This collar fixes a light suction tool to a robot's 20 mm shaft, which has a 14 mm bore, and is also the stop at the top of the shaft's travel. Heights are from the shaft's lower end. The shaft has a flat 1 mm deep from 8 to 18 mm. The tool's sleeve, 40 mm across, reaches up to 6 mm and hangs from the collar by its rim. If the lift overruns, a rubber ring, 28 mm across outside and 21.5 mm inside, lands on the collar's upper face with up to 600 N. At first touch, a fixed cover with an opening 41 mm across ends 4 mm above that face. It must come off with a hex key. Indoors, 400 a year.

A plain ring does both jobs: 40 mm across like the sleeve, 14 mm high, with a 20 mm bore. It is turned from 6061 aluminium and anodised.

One M5 screw, halfway up, presses on the shaft's flat, so the tool always returns to the same angle. Its thread is 10 mm long, twice the screw's diameter. Tightened to about 3 kN, which spares the hollow shaft, it grips at the flat and at the bore opposite: 2 × 0.15 × 3,000 = 900 N, against 600 N from the stop.

Four M3 screws go down through the collar into the sleeve's rim. I put them on a 34 mm circle, as far out as the wall allows, with 1.3 mm left outside the holes. Their heads then begin 14.25 mm from the axis, so the rubber ring lands just inside them, on a flat face. The M5 screw lies midway between two of them.

The part in build123d (millimetres):

```python
"""Tool collar. Its lower face is z = 0, 6 mm above the shaft's lower end."""

import math
from build123d import *

CLEAR = {3: 3.4, 4: 4.5, 5: 5.5, 6: 6.6, 8: 9}


def circle_of(count, pcd, start=0):
    """Places on a bolt circle."""
    return [(pcd / 2 * math.cos(math.radians(start + 360 * k / count)), pcd / 2 * math.sin(math.radians(start + 360 * k / count))) for k in range(count)]


SHAFT_D = 20
COLLAR_D = 40
TOOL_COLLAR_H = 14
TOOL_SCREWS = circle_of(4, 34)
FLAT_ANGLE = -45
CUT = Mode.SUBTRACT


def turned(profile, x=0, mode=Mode.ADD):
    """Revolves (radius, height) corners about the upright axis at x; a third number rounds its corner."""
    with BuildSketch(Plane.XZ.shift_origin((x, 0, 0))) as section:
        with BuildLine():
            Polyline(*[corner[:2] for corner in profile], close=True)
        make_face()
        for r, z, blend in (corner for corner in profile if len(corner) > 2):
            fillet(section.vertices().sort_by_distance((r, z, 0))[0], blend)
    revolve(section.sketch, Axis((x, 0, 0), (0, 0, 1)), mode=mode)


def rounds(d, z0, z1, at=((0, 0),), mode=Mode.ADD, plane=Plane.XY):
    with Locations(*[plane * Pos(x, y, (z0 + z1) / 2) for x, y in at]):
        Cylinder(d / 2, abs(z1 - z0), mode=mode)


def holes(d, z0, z1, at=((0, 0),), plane=Plane.XY):
    rounds(d, z0, z1, at, CUT, plane)


def tube_profile(d, bore, length, edge=0.3):
    r, b = d / 2, bore / 2
    return [(b + edge, 0), (r - edge, 0), (r, edge), (r, length - edge), (r - edge, length), (b + edge, length), (b, length - edge), (b, edge)]


def set_screw_plane(z, angle=0):
    """Its z leads outward from the axis."""
    return Plane(Rot(0, 0, angle) * Pos(0, 0, z) * Rot(0, 90, 0))


with BuildPart() as collar:
    turned(tube_profile(COLLAR_D, SHAFT_D, TOOL_COLLAR_H))
    holes(CLEAR[3], 0, TOOL_COLLAR_H, TOOL_SCREWS)
    holes(5, 0, COLLAR_D / 2, plane=set_screw_plane(TOOL_COLLAR_H / 2, FLAT_ANGLE))

result = collar.part
```
